- A drone's propeller motor turns on this shaft; it joins the rotor bell, two bearings and a removable propeller adapter.
- Datum: the shaft's lower end, z = 0, upward; mm.
- Bell: hub bore 12, from 0 to 6.5; peak torque 4.8 N m.
- Bearings 6901 (12 bore, 6 wide) from 7.5 to 13.5 and from 30.5 to 36.5, with a loose spacer between their inner rings.
- Above them a 0.5 shim and a 1.1 retaining clip for a 9 groove. Nothing may stand higher than 41.
- Adapter: an M8 × 1.25 left-hand stud enters from below, threaded from 10.5 to 19. This rotor's drive torque tightens it.
- Thrust: 120 N upward, into the lower bearing. Bending from the propeller: about 11 N m at top speed.
- Wet air, no upkeep.
- 180 a year.

Everything here is round and on one axis, so the shaft is turned from bar. Stainless 303 cuts cleanly and needs no plating on its fits.

The lower 6.5 mm is knurled and 12.03 mm across, to press into the bell. A 15 mm collar stops the bell and passes the thrust to the lower bearing's inner ring. The bearing seats are 12.004 mm. Between them the shaft drops to 11.8 mm, so the lower ring, which goes on from the top end, isn't forced along the whole length.

The left-hand M8 thread runs 22 mm deep, past the stud's end. At the lower bearing it leaves a tube of 12 over 8 mm, with a section modulus of 136 mm³. There 11 N m gives about 81 MPa.

A 6.8 mm drill goes on to 34 mm to save weight. It ends before the clip's groove at 37 mm, which would otherwise be left with a wall of 1.1 mm. The top ends at 40 mm.

The model, in FreeCAD:

```python
"""Motor shaft left. Knurled and pressed into the bell down to its collar, and tapped M8 for the adapter.
Here z = 0 is the middle of the propeller's hub, so the shaft's lower end, the brief's datum, lies at z = 15.5"""

import math
import FreeCAD as App
import Part
from FreeCAD import Vector

BELL_HUB_TOP = 22
SEAT_Z = 15
SEAT_RELIEF = 0.5
BEARING_ID = 12
BEARING_W = 6
BEARING_ZS = (23, 46)
BEARING_PRESS = 0.004
SHAFT_TOP, SHAFT_COLLAR_D, SHAFT_WAIST_D, SHAFT_PRESS, CLIP_GROOVE_D, CLIP_T, SHIM_T = 55.5, 15, 11.8, 0.03, 9, 1.1, 0.5
SHAFT_Z = SEAT_Z + SEAT_RELIEF
CLIP_Z = BEARING_ZS[1] + BEARING_W + SHIM_T
STUD_D = 8
SHAFT_TAP_L = 22
SHAFT_DRILL_L = 34


def tan(a):
    return math.tan(math.radians(a))


def turned(profile):
    """The solid of revolution about z of a profile of (radius, z)."""
    points = [Vector(x, 0, z) for x, z in profile]
    face = Part.Face(Part.makePolygon(points + points[:1]))
    return Part.makeSolid(face.revolve(Vector(0, 0, 0), Vector(0, 0, 1), 360).Shells[0])


def drilled(d, depth, core, core_depth):
    """A tapped blind hole down from z = 0 with the drill's point; its core is drilled deeper."""
    r = core / 2
    return turned([(0, 0), (d / 2, 0), (d / 2, -depth), (r, -depth), (r, -core_depth), (0, -core_depth - r * tan(20))])


r, seat, waist, groove = (BEARING_ID + BEARING_PRESS) / 2, (BEARING_ID + SHAFT_PRESS) / 2, SHAFT_WAIST_D / 2, CLIP_Z
low, high = BEARING_ZS[0] + BEARING_W + 1, BEARING_ZS[1] - 1
shaft = turned([(0, SHAFT_Z), (seat - 0.4, SHAFT_Z), (seat, SHAFT_Z + 0.4), (seat, BELL_HUB_TOP), (SHAFT_COLLAR_D / 2, BELL_HUB_TOP), (SHAFT_COLLAR_D / 2, BEARING_ZS[0]),
                (r, BEARING_ZS[0]), (r, low), (waist, low), (waist, high), (r, high), (r, groove), (CLIP_GROOVE_D / 2, groove), (CLIP_GROOVE_D / 2, groove + CLIP_T + 0.05),
                (r, groove + CLIP_T + 0.05), (r, SHAFT_TOP - 0.5), (r - 0.5, SHAFT_TOP), (0, SHAFT_TOP)])
hole = drilled(STUD_D, SHAFT_TAP_L, 6.8, SHAFT_DRILL_L)
hole.rotate(Vector(0, 0, 0), Vector(1, 0, 0), 180)
hole.translate(Vector(0, 0, SHAFT_Z))

result = shaft.cut(hole)
Part.show(result)
```
